The rover's middle wheels don't steer. Each hangs from a post by a bracket that passes over the wheel and down its inner side. You are designing the level upper member.

Datum: the post's axis, and heights above the floor.

- Post: aluminium tube, 15 mm, standing on this member at 132 mm and welded to it.
- Strut: upright rectangular aluminium tube, 25 × 15 × 1.5 mm with its 25 mm side facing the wheel. Its far face is 60 mm inboard, and its top corner is at 132 mm. Welded.
- Wheel: 106 mm across, from 40 mm inboard to 50 mm outboard. It must turn freely.

The wheel pushes up with 41 N, 5 mm outboard of the post's axis. Four are needed a year, and weight counts.

The strut is 25 × 15 × 1.5 mm tube, so the arm uses the same 6063-T6 section lying flat. Both are mitred at 45° and meet edge to edge, with a weld all round and no open end at the corner. The arm's lower face is 117 mm above the floor, 11 mm over the tread.

The bending is greatest at the mitre: 41 × 57 = 2.3 N m, or about 7 MPa with the slots below taken off. Strength is no issue, even in metal softened by welding.

That leaves room to save weight. Three slots, 17 × 6 mm, go through both sides, and four more through the top wall, about 4 g in all. The top slots begin 14.5 mm inboard, so the post stands on plain wall with 7 mm to spare.

The outer end is cut square 17 mm past the post's axis, which leaves 9.5 mm for the weld.

The part in FreeCAD (millimetres):

```python
"""Middle arm. Z = 0 is its top face, 132 mm above the floor; Y runs inboard from the post's axis."""

import FreeCAD as App
import Part
from FreeCAD import Vector

SECTION_W, SECTION_H, SECTION_WALL = 25, 15, 1.5
BRACKET_OUT = -17
BRACKET_IN = 60
SLOT_W, SLOT_L, SLOT_ROW = 6, 17, 5.5
ARM_SIDE_SLOTS = (-5, 17, 39)
ARM_TOP_SLOTS = (23, 44)


def slots(places, across, depth):
    along = Vector(0, (SLOT_L - SLOT_W) / 2, 0)
    tip = Vector(0, SLOT_L / 2, 0)
    side = across * (SLOT_W / 2)
    cutters = []
    for at in places:
        a, b = at + along + side, at + along - side
        c, d = at - along - side, at - along + side
        wire = Part.Wire([
            Part.Arc(a, at + tip, b).toShape(),
            Part.LineSegment(b, c).toShape(),
            Part.Arc(c, at - tip, d).toShape(),
            Part.LineSegment(d, a).toShape(),
        ])
        cutters.append(Part.Face(wire).extrude(depth))
    return cutters


def block(x0, x1, y0, y1, z0, z1):
    return Part.makeBox(x1 - x0, y1 - y0, z1 - z0, Vector(x0, y0, z0))


ARM_TOP_PLACES = [Vector(side * SLOT_ROW, y, 0) for side in (-1, 1) for y in ARM_TOP_SLOTS]


def make_middle_arm():
    # Side view, with the inboard end mitred at 45 degrees
    profile = Part.makePolygon([
        Vector(-SECTION_W / 2, BRACKET_OUT, -SECTION_H),
        Vector(-SECTION_W / 2, BRACKET_IN - SECTION_H, -SECTION_H),
        Vector(-SECTION_W / 2, BRACKET_IN, 0),
        Vector(-SECTION_W / 2, BRACKET_OUT, 0),
        Vector(-SECTION_W / 2, BRACKET_OUT, -SECTION_H),
    ])
    arm = Part.Face(profile).extrude(Vector(SECTION_W, 0, 0))
    arm = arm.cut(block(SECTION_WALL - SECTION_W / 2, SECTION_W / 2 - SECTION_WALL, BRACKET_OUT, BRACKET_IN, SECTION_WALL - SECTION_H, -SECTION_WALL))

    side_places = [Vector(SECTION_W / 2, y, -SECTION_H / 2) for y in ARM_SIDE_SLOTS]
    cutters = slots(side_places, Vector(0, 0, 1), Vector(-SECTION_W, 0, 0))
    cutters += slots(ARM_TOP_PLACES, Vector(1, 0, 0), Vector(0, 0, -SECTION_WALL))
    for cutter in cutters:
        arm = arm.cut(cutter)
    return arm.removeSplitter()


result = make_middle_arm()
Part.show(result)
```
